- Upper lid that blinks over the right eye of an animated dinosaur.
- Datum: the eye's centre. Directions: outward from the head, aft, up.
- The eyeball has a radius of 22 mm. A fixed 3 mm pin runs through it fore and aft, from 27 mm ahead to 28 mm aft. The lid swings on it.
- The lid turns 70° downward to shut, at 250°/s.
- Drive: a small rod end, held by a 2.9 mm tapping screw. Its near face is 32.5 mm aft, 18 mm from the pin's axis, and with the eye open it lies 70° below the outward direction.
- The eye shows through a conical opening, 53 mm across at the datum and 40 mm across at 20 mm outward.
- Behind the eye, from 18 to 44 mm aft, there is room for a lever.
- Light, rainproof, painted to match the hide. 20 a year.

A thin ball-shaped shell with bearings and a lever would need a complicated mould, and 20 a year can't pay for one. Printed in PA12 powder it is one piece, needs no supports, and the nylon runs on the steel pin without bushes.

The shell is 2 mm thick with an inner radius of 22.5 mm, which leaves 0.5 mm over the eye and still clears the opening. It spans 125°. Open, its edge stands 10° above the outward direction. Shut, it covers from 65° above to 60° below, and that closes the eye. Seen from straight outside, the shell then ends 22.2 mm above the datum and 21.2 mm below it, and at 20 mm outward the opening reaches 20 mm each way. A shell of 85°, with its open edge at 35°, would end 18.8 mm above and 14.1 mm below: a strip of at least 1.2 mm would show at the top and one of 6 mm at the bottom. The price of the wider shell is an open edge 4 mm above the datum instead of 14 mm.

Two bosses, 10 mm across, carry the pin in 3.4 mm bores, loose enough for printed holes. The lever, 4 mm thick, grows from the aft boss. Its tip is a 7 mm post with a 2.3 mm hole, 9 mm deep, for the tapping screw. The post ends at 32 mm, which leaves 0.5 mm for a washer under the rod end.

CAD program (CadQuery, mm):

```python
"""Right eyelid."""

import math
import cadquery as cq

EYE_R = 22
FAR = 3000                                # far longer than the lid, so that the pin's bore runs right through
LID_T, LID_LEVER, LID_LEVER_AT, LID_EDGE, LID_BACK, LID_FACE = 2, 18, -70, 10, 135, EYE_R + 6   # angles from the eye's axis upward
HORN_FACE = LID_FACE + 4


def polar(radius, angle, x=0, z=0):
    return (x + radius * math.cos(math.radians(angle)), z + radius * math.sin(math.radians(angle)))


def rod(start, length, d):
    """A cylinder from a point towards -Y."""
    return cq.Workplane("XZ", origin=start).circle(d / 2).extrude(length)


def lobed(r, s, length, angle):
    """The outline that a band would take round a circle r at the origin and a circle s at that length and angle."""
    x, z = polar(length, angle)
    spread = math.degrees(math.acos((r - s) / length))
    return (
        cq.Workplane("XZ", origin=(0, LID_FACE, 0))
        .moveTo(*polar(r, angle - spread))
        .lineTo(*polar(s, angle - spread, x, z))
        .threePointArc(polar(s, angle, x, z), polar(s, angle + spread, x, z))
        .lineTo(*polar(r, angle + spread))
        .threePointArc(polar(r, angle + 180), polar(r, angle - spread))
        .close()
    )


def make_left_eyelid():
    inner = EYE_R + 0.5
    pin_x, pin_z = polar(LID_LEVER, LID_LEVER_AT)
    pin = (pin_x, HORN_FACE, pin_z)
    wedge = (
        cq.Workplane("XZ")
        .polyline([(0, 0), polar(4 * EYE_R, LID_EDGE), polar(4 * EYE_R, LID_BACK)])
        .close()
        .extrude(2 * EYE_R, both=True)
    )
    return (
        cq.Workplane("XZ")
        .sphere(inner + LID_T)
        .intersect(wedge)
        .union(rod((0, LID_FACE, 0), LID_FACE - EYE_R + 1, 10))
        .union(rod((0, 1 - EYE_R, 0), LID_FACE - EYE_R, 10))
        .union(rod(pin, 9, 7))
        .union(lobed(5, 4.5, LID_LEVER, LID_LEVER_AT).extrude(4))
        .cut(cq.Workplane("XZ").sphere(inner))
        .cut(rod((0, FAR, 0), 2 * FAR, 3.4))
        .cut(rod(pin, 9, 2.3))
    )


result = make_left_eyelid().mirror("YZ")
```
